One thousand of these a year hold the free end of a ball screw, and stay in place when the end plate behind them is removed. From that plate's inner face (x), the centre line (y) and the slide's underside (z): a 26 x 8 bearing sits on the axis y = 0, z = 34 from x = 3 to 11 and must slide as the screw warms; the base offers a seat 42 wide at z = 12.5, with M3 screws from below at x = 6, y = ±8.5; the plate has a 32 mm recess 2.5 deep on the axis and M5 screws at (±29, 42). Beside the seat the base rises to z = 17.5, and from z = 38 to 41.5 its ledges leave a gap 68 wide. A roof is drawn out lengthwise over the block: its underside lies at z = 66 out to y = ±18.7 and slopes down to 58.7 at y = ±40. The carriage stops at x = 20 against two 8 mm long buffers on M4 studs, with up to 2.3 kN; its end face reaches y = ±32.5 and z = 62 but is pocketed up to z = 52.5 on one side, and six M5 heads, 5 high, on a 38 circle at 0, 45, 135, 180, 225 and 315° must be reached with a key from the plate's side.

Since the plate comes off, the block takes its position from the base alone. Its foot is 41.96 wide in the 42 seat, and foot, spigot and bearing bore are milled in one set-up from 6061-T6, so no re-clamping shifts the bore's height. But without the plate behind it the block cannot stop the carriage: 2.3 kN at 44 mm above the seat makes 101 N m, and the two M3 screws, 6 mm from the edge over which it tips, would have to hold 8.4 kN each, where even a 12.9 screw breaks at about 6.1 kN. The motor's supply must be disconnected before the plate comes off. Until the plate is back, the carriage may only be pushed by hand, and must be kept off the buffers. It must not be moved with a key in the screw's end: at 5 mm a turn, about 2 N m on the key would press it on the buffers with the same 2.3 kN. On an upright slide the load must first be propped or taken off, since the screw runs back under it and only the motor's brake holds it.

It is 12 mm thick, which puts its face 8 mm from the stopped carriage, just the length of the buffers. The carriage's screw heads stand 5 mm out. Pockets 2 mm deep give them 5 mm of travel while the buffers squash, and a 5.5 mm hole through each pocket lets the key in.

The buffers sit at z = 56.5, where the carriage's face is solid but for the lowest millimetre on one side. The block widens from its foot to 67 mm to back them and to reach the two M5 screws. That leaves 0.5 mm to each ledge, and the top corners, rounded to 10 mm, clear the roof by 1.7 mm. A 31.94 spigot, 2 long, centres the plate on the block. The bearing bore is plain right through, so the outer ring can slide.

CAD program (CadQuery, mm):

```python
"""Idle block. It stays on its seat when the idle plate is taken off to draw the roof out."""

import math
import cadquery as cq

AXIS_Z = 34  # height of the screw
LEAD_IN = 0.5  # chamfer of bores and spigots
SPIGOT_PLAY = 0.06  # comes off each spigot's diameter
PITCH = {3: 0.5, 4: 0.7, 5: 0.8, 6: 1}
END_SCREW = 5
UPPER_SCREWS = [(-29, 42), (29, 42)]  # (y, z) of the plate's screws into the block
IDLE_RECESS_D = 32
SUPPORT_Z, SUPPORT_PLAY = 12.5, 0.04  # the base's seat is milled H7 wide; the play comes off the foot
CHAMBER_Y = 8.5
SADDLE_TOP = 62
SADDLE_R = 10
FLANGE_PCD = 38
FLANGE_ANGLES = [0, 45, 135, 180, 225, 315]
IDLE_BEARING_D = 26
SUPPORT_Y, SUPPORT_KNEE, SUPPORT_R = 33.5, 36, 3  # the block's half width, the height where it is reached, and the radius there
IDLE_BLOCK_T, IDLE_SPIGOT, IDLE_FOOT_W, IDLE_ANKLE, IDLE_ANKLE_R, IDLE_SCREW, IDLE_THREAD = 12, 2, 42, 23, 11, 3, 6
HEAD_ROOM_D, HEAD_ROOM, FLANGE_KEY_D = 9.5, 2, 5.5  # in the idle block: room for the flange screws' heads in an overrun, and for their driver
BUMPER_STUD = 4
BUMPER_THREAD = 7.5
IDLE_BUMPERS = [(-20.5, 56.5), (20.5, 56.5)]  # (y, z) of the buffers; the lowest millimetre of one lies over the pocket in the carriage's face
FLANGE_HOLES = [(FLANGE_PCD / 2 * math.cos(math.radians(a)), AXIS_Z + FLANGE_PCD / 2 * math.sin(math.radians(a))) for a in FLANGE_ANGLES]
IDLE_FEET = [(IDLE_BLOCK_T / 2, side * CHAMBER_Y) for side in (-1, 1)]  # screws from below, in the base's places


def both_sides(half):
    """A closed outline from its right half."""
    return half + [(-y, z, r) for y, z, r in reversed(half)]


def idle_block_outline():
    foot = (IDLE_FOOT_W - SUPPORT_PLAY) / 2
    return both_sides([(foot, SUPPORT_Z, 0), (foot, IDLE_ANKLE, IDLE_ANKLE_R), (SUPPORT_Y, SUPPORT_KNEE, SUPPORT_R), (SUPPORT_Y, SADDLE_TOP, SADDLE_R)])


def tap_drill(d):
    return d - PITCH[d]


def drilled_depth(d, thread):
    return thread + 2.5 * PITCH[d]


def tapped_hole(d, thread):
    """A blind thread under z = 0, with the drill's run-on and point below it."""
    core, deep = tap_drill(d) / 2, drilled_depth(d, thread)
    return (
        cq.Workplane("XZ")
        .polyline([(0, 0), (0, -deep - core * math.tan(math.radians(20))), (core, -deep), (core, -thread), (d / 2, -thread), (d / 2, 0)])
        .close()
        .revolve(360, (0, 0, 0), (0, 1, 0))
        .val()
    )


def is_rim(edge, x, d):
    """Whether the edge is round, of diameter d about the screw's axis, and lies at x."""
    return edge.geomType() == "CIRCLE" and abs(edge.radius() - d / 2) < 1e-4 and (edge.Center() - cq.Vector(x, 0, AXIS_Z)).Length < 1e-4


corners = idle_block_outline()
stud_hole, foot_hole = tapped_hole(BUMPER_STUD, BUMPER_THREAD), tapped_hole(IDLE_SCREW, IDLE_THREAD)
spigot_d = IDLE_RECESS_D - SPIGOT_PLAY

block = cq.Workplane("YZ").polyline([(y, z) for y, z, _ in corners]).close().extrude(IDLE_BLOCK_T)
for y, z, radius in corners:
    if radius:
        block = block.edges(cq.selectors.NearestToPointSelector((IDLE_BLOCK_T / 2, y, z))).fillet(radius)
block = block.faces(">X").edges().chamfer(LEAD_IN)

spigot = cq.Workplane("YZ", origin=(0, 0, AXIS_Z)).circle(spigot_d / 2).extrude(-IDLE_SPIGOT)
block = block.union(spigot)

block = (
    block.copyWorkplane(cq.Workplane("YZ", origin=(IDLE_BLOCK_T, 0, 0)))
    .pushPoints([(0, AXIS_Z)])
    .hole(IDLE_BEARING_D)  # H7: the outer ring slides as the screw warms
    .pushPoints(UPPER_SCREWS)
    .hole(END_SCREW)
    .pushPoints(IDLE_BUMPERS)
    .cutEach(lambda loc: stud_hole.moved(loc), True)
    .pushPoints(FLANGE_HOLES)
    .cboreHole(FLANGE_KEY_D, HEAD_ROOM_D, HEAD_ROOM)
)

underside = cq.Plane(origin=(0, 0, SUPPORT_Z), xDir=(1, 0, 0), normal=(0, 0, -1))
block = (
    block.copyWorkplane(cq.Workplane(underside))
    .pushPoints(IDLE_FEET)
    .cutEach(lambda loc: foot_hole.moved(loc), True)
)

result = (
    block.edges("%CIRCLE")
    .filter(lambda e: is_rim(e, IDLE_BLOCK_T, IDLE_BEARING_D) or is_rim(e, -IDLE_SPIGOT, spigot_d))
    .chamfer(LEAD_IN)
)
```
